A pair of clip-on sunglasses needs one part to join its two metal rims and to supply all the spring that grips the wearer's spectacles.

- It is fixed to the top of each rim, on a flat 1.3 mm wide. Up to 5 mm of each flat is free for the joint.
- Datum: the mid-plane between the rims. At rest the joints' middles lie 36.6 mm either side of it, at equal height. Going outward, each flat drops 21° and runs 4° toward the face. Cut front to back, it also falls 8.5° toward the face.
- The rims swing 29° relative to each other when worn and 46° when opened, without taking a set.
- Moment when worn: 10 to 20 N·mm.
- It must resist the rims swinging fore and aft.
- A case limits its height to 15 mm above the joints' middles.
- About 11,000 openings, in sweat and sun cream.
- The cost aim is tight.
- 30,000 a year.

The 46° opening decides the length. Using the whole distance between the joints gives about 71 mm of free wire, so the bend is shared out and no hinge is needed.

At 0.45 mm thick, the opened strain is 0.225 x 0.803 / 71 = 0.25%, or 490 MPa. Full-hard 301 stainless flat wire yields at about 1,000 MPa, so dearer nickel-titanium isn't needed. The moment when worn is about 15 N·mm, inside the range.

The wire is 1.6 mm wide, front to back. That makes it far stiffer against fore-and-aft bending than in the opening direction, and it covers the rim's flat. Its edges are rounded to 0.2 mm.

The shape is one 77 mm arc between two straight legs, cut and arched on a wire bender. The legs follow the slope of the rims, so each end lies flat for a 5 mm laser-welded lap. The section is turned to match the flats' lean toward the face. The crown rises about 9 mm above the joints' middles.

The model, in OpenSCAD:

```openscad
/*
Brow bar, drawn in its own plane, which leans 11.5 degrees forward at the top.

In the result x is to the wearer's left, y up and z forward. The origin is on the mid-plane between the rims, above the
crown, where the lines of the two legs meet. The rim's places, from which the bar is worked out, have y toward the face and z up.
*/

$fn = 96;
BEND_FN = 480;
eps = 0.002;

OUTLINE_TOP = [[25.5, 12.4], [2, 18.9], [-18.5, 16.9]];
OUTLINE_TOP_R = 96;
LENS_R = 130;
LENS_X = 30;
LENS_Z = 21.2;
DROOP = 16;
WRAP = 4;  // toward the face
BAR_T = 0.45;
BAR_EDGE_R = 0.2;
BAR_R = 77;
BAR_W = 1.6;  // front to back
BAR_AT = [2, 17];  // middle of the welded lap
BAR_LAP = 5;  // length of the welded lap
SPHERE_CENTRE = [0, LENS_R, 0];

function unit(v) = v / norm(v);

// Start, middle and end of the arc that rounds a corner.
function rounded_corner(before, corner, after, radius) =
    let (
        to_before = unit(before - corner),
        to_after = unit(after - corner),
        inward = unit(to_before + to_after),
        half_angle = acos(to_before * inward),
        setback = radius / tan(half_angle)
    )
    [
        corner + to_before * setback,
        corner + inward * (radius / sin(half_angle) - radius),
        corner + to_after * setback
    ];

// A point of the flat outline, laid on the lens sphere so that arcs stay arcs.
function on_sphere(point) =
    let (ray = [point.x, 0, point.y] - SPHERE_CENTRE * 2)
    SPHERE_CENTRE * 2 + ray * pow(2 * LENS_R / norm(ray), 2);

// Centre of the arc through three points.
function arc_centre(a, b, c) =
    let (u = b - a, v = c - a, w = cross(u, v))
    a + ((v * v) * cross(w, u) + (u * u) * cross(v, w)) / (2 * (w * w));

// A plane across the rim, as [origin, x, y, z]: x outward, y toward the face, z along the rim.
function section_at(point, along) =
    let (outward = unit(cross(SPHERE_CENTRE - point, along)))
    [point, outward, cross(along, outward), along];

// That plane, nearest to a place of the flat outline, on the top arc of the rim.
function rim_section(place) =
    let (
        corner = rounded_corner(OUTLINE_TOP[0], OUTLINE_TOP[1], OUTLINE_TOP[2], OUTLINE_TOP_R),
        start = on_sphere(corner[0]),
        middle = on_sphere(corner[1]),
        end = on_sphere(corner[2]),
        centre = arc_centre(start, middle, end),
        axis = unit(cross(middle - start, end - middle)),
        from_centre = on_sphere(place) - centre,
        outward = unit(from_centre - axis * (from_centre * axis))
    )
    section_at(centre + outward * norm(start - centre), cross(axis, outward));

// A direction on the flat lens, turned by the wrap and then by the droop.
function turn_left(v) =
    let (
        x = v.x * cos(WRAP) - v.y * sin(WRAP),
        y = v.x * sin(WRAP) + v.y * cos(WRAP)
    )
    [x * cos(DROOP) + v.z * sin(DROOP), y, v.z * cos(DROOP) - x * sin(DROOP)];

RIM = rim_section(BAR_AT);
LAP_ORIGIN = [LENS_X, 0, LENS_Z] + turn_left(RIM[0]);
LAP_X = turn_left(RIM[1]);
LAP_Y = turn_left(RIM[2]);
LAP_Z = turn_left(RIM[3]);

BAR_END = LAP_ORIGIN + LAP_X * BAR_T / 2 - LAP_Z * BAR_LAP / 2;
BAR_APEX = BAR_END - LAP_Z * (BAR_END.x / LAP_Z.x);
BAR_PLANE_Y = unit([0, LAP_Z.y, LAP_Z.z]);
BAR_PLANE_Z = cross([1, 0, 0], BAR_PLANE_Y);
BAR_DROP = (BAR_END - BAR_APEX) * BAR_PLANE_Y;
BAR_CORNERS = [[BAR_END.x, BAR_DROP], [0, 0], [-BAR_END.x, BAR_DROP]];
BAR_WIDTH_WAY = [LAP_Y.x, LAP_Y * BAR_PLANE_Y, LAP_Y * BAR_PLANE_Z];  // so that the wire lies flat on the rims

BAR_SLOPE = atan2(-BAR_DROP, BAR_END.x);  // fall of each leg
BAR_TILT = atan2(BAR_WIDTH_WAY.z, BAR_WIDTH_WAY.x * sin(BAR_SLOPE) + BAR_WIDTH_WAY.y * cos(BAR_SLOPE));

bend = rounded_corner(BAR_CORNERS[0], BAR_CORNERS[1], BAR_CORNERS[2], BAR_R);
bend_start = bend[0];
bend_middle = bend[1];
leg_length = norm(BAR_CORNERS[0] - bend_start);

// Across the wire: x away from the centre of the bend, y forward.
module section() {
    rotate(BAR_TILT)
        offset(r = BAR_EDGE_R)
            square([BAR_W - 2 * BAR_EDGE_R, BAR_T - 2 * BAR_EDGE_R], center = true);
}

module bar_bend() {
    translate([0, bend_middle.y - BAR_R, 0])
        rotate([0, 0, 90 - BAR_SLOPE])
            rotate_extrude(angle = 2 * BAR_SLOPE, $fn = BEND_FN)
                translate([BAR_R, 0])
                    section();
}

module bar_leg() {
    translate([0, bend_middle.y - BAR_R, 0])
        rotate([0, 0, 90 - BAR_SLOPE])
            translate([BAR_R, eps, 0])
                rotate([90, 0, 0])
                    linear_extrude(height = leg_length + eps)
                        section();
}

module bar() {
    union() {
        bar_bend();
        for (side = [0, 1])
            mirror([side, 0, 0])
                bar_leg();
    }
}

bar();
```
